A rocking pressure pad hangs on this pin inside the lid of a chip test socket. Take x along the pin, with 0 at the pad's middle.

The pad has a 1.6 mm bore in two walls, |x| 4 to 6.8, and must turn freely by about 3° each way. The lid holds the pin on both sides, from |x| 7 outward. On the left its bore is 1.51 mm and ends in a step at x -11, where a 1.2 mm knock-out hole goes on outward. On the right it is 1.53 mm up to x 11, then opens to 1.8 mm, and the pin goes in from there. The pad pushes up with 80 N, shared by both sides. The pin must not work loose over 10,000 closings and can't be reached by a clip. One per socket, 3,000 a year.

The pin has to be loose in the pad and fast in the lid, and it enters from one end. I turn it from 1.5 mm stainless 303, which cuts and knurls cleanly. That leaves 0.1 mm of play in the pad's bore.

Only the last 2.5 mm is knurled, to 1.58 mm over the crests. They bite 0.025 mm a side into the right-hand bore and never pass through the pad. Both ends have 0.25 mm chamfers to find the holes. The plain end slides into the 1.51 mm seat and stops at the step. Its chamfer leaves a 1 mm face, so it dips 0.1 mm into the 1.2 mm knock-out hole, and a length of 22 mm puts the other end 0.1 mm inside the mouth of the 1.53 mm bore. The whole knurl still sits in that bore.

Pad and lid are only 0.2 mm apart, and shear is small: 40 N on 1.77 mm² is 23 MPa. But the pin bears along their walls, so it also bends. At worst the forces act in mid-wall, at x 5.4 and 9: 40 N × 3.6 mm is 144 N·mm, which on a section modulus of 0.331 mm³ makes 435 MPa. Soft 303 yields at about 240 MPa, so the bar must be ordered cold-drawn, with a yield strength of at least 500 MPa.

The model, in CadQuery:

```python
"""Pad pin, drawn along z, which is x in the socket; the knurl is at the right-hand end."""

import cadquery as cq

BORE = 1.6
SHAFT_D = BORE - 0.1
SHAFT_CHAMFER = 0.25
PIN_L, KNURL_D, KNURL_L = 22, SHAFT_D + 0.08, 2.5  # only the knurl's crests bite into the lid

result = (
    cq.Workplane("XY", origin=(0, 0, -PIN_L / 2))
    .circle(SHAFT_D / 2)
    .extrude(PIN_L - KNURL_L)
    .faces(">Z")
    .workplane()
    .circle(KNURL_D / 2)  # a straight knurl, drawn plain at its crests
    .extrude(KNURL_L)
    .faces("<Z or >Z")
    .edges()
    .chamfer(SHAFT_CHAMFER)
)
```
